A guard over the drive gears of a benchtop lapping machine is open on one side, and this door closes it so that the gears can be reached only with a tool, yet can be greased without taking the guard off. Measured in mm from the spindle axis and up from the steel deck, the guard's top face lies at z = 74 and ends at x = 146, its side walls' outer faces are at y = -46 and y = 111, and its top holds M4 nuts at (137, 96) and (137, -28). The nearest pinion turns out to x = 139.6 and the deck ends at x = 150; the place is dry but greasy, and 120 doors are needed a year.

One folded sheet does the whole job: a top lap that the screws hold, and a wall that hangs down over the opening. I laser-cut it from 1 mm galvanised steel, which needs no paint, and a single fold needs no tool of its own.

The lap reaches 18 mm in over the guard's top, which puts both screws in its middle, 9 mm from the guard's edge. They go in from above through 4.5 mm holes, so the door comes off with two M4 screws while the guard stays in place.

The wall's inner face is at x = 147. That is 1 mm clear of the guard's top sheet and 7 mm clear of the pinion, and the outer face at 148 stays over the deck. At 157 mm wide it reaches the outer faces of both side walls, so it covers the whole opening. Its lower edge stops 1 mm above the deck, so that the lap, not the edge, settles its height.

The part in FreeCAD (millimetres):

```python
"""Guard door."""

import FreeCAD as App
import Part
from FreeCAD import Vector

M4_CLEAR = 4.5
GUARD_T = 1
GUARD_H = 74
GUARD_X, GUARD_FRONT, GUARD_BACK = 146, -44, 109  # the open side, which the door closes
DOOR_LAP = 18
DOOR_SCREWS = [(GUARD_X - DOOR_LAP / 2, y) for y in (96, -28)]


def bend(sheet, x, z, radius):
    """Round the edge that runs along y at x and z."""
    middle = Vector(x, (GUARD_FRONT + GUARD_BACK) / 2, z)
    edges = [e for e in sheet.Edges if e.CenterOfMass.distanceToPoint(middle) < 0.01]
    return sheet.makeFillet(radius, edges)


def drill(shape, points, diameter, z, depth):
    """Holes from height z down to the given depth."""
    holes = [Part.makeCylinder(diameter / 2, depth, Vector(x, y, z - depth)) for x, y in points]
    return shape.cut(holes)


t = GUARD_T
inside, outside = GUARD_X + t, GUARD_X + 2 * t
section = [
    (GUARD_X - DOOR_LAP, GUARD_H),
    (inside, GUARD_H),
    (inside, t),
    (outside, t),
    (outside, GUARD_H + t),
    (GUARD_X - DOOR_LAP, GUARD_H + t),
]
points = [Vector(x, GUARD_FRONT - 2 * t, z) for x, z in section]
profile = Part.Face(Part.makePolygon(points + points[:1]))
door = profile.extrude(Vector(0, GUARD_BACK - GUARD_FRONT + 4 * t, 0))

# bends of an inside radius of one thickness
door = bend(door, inside, GUARD_H, t)
door = bend(door, outside, GUARD_H + t, 2 * t)
door = drill(door, DOOR_SCREWS, M4_CLEAR, GUARD_H + t, t)

result = door
Part.show(result)
```
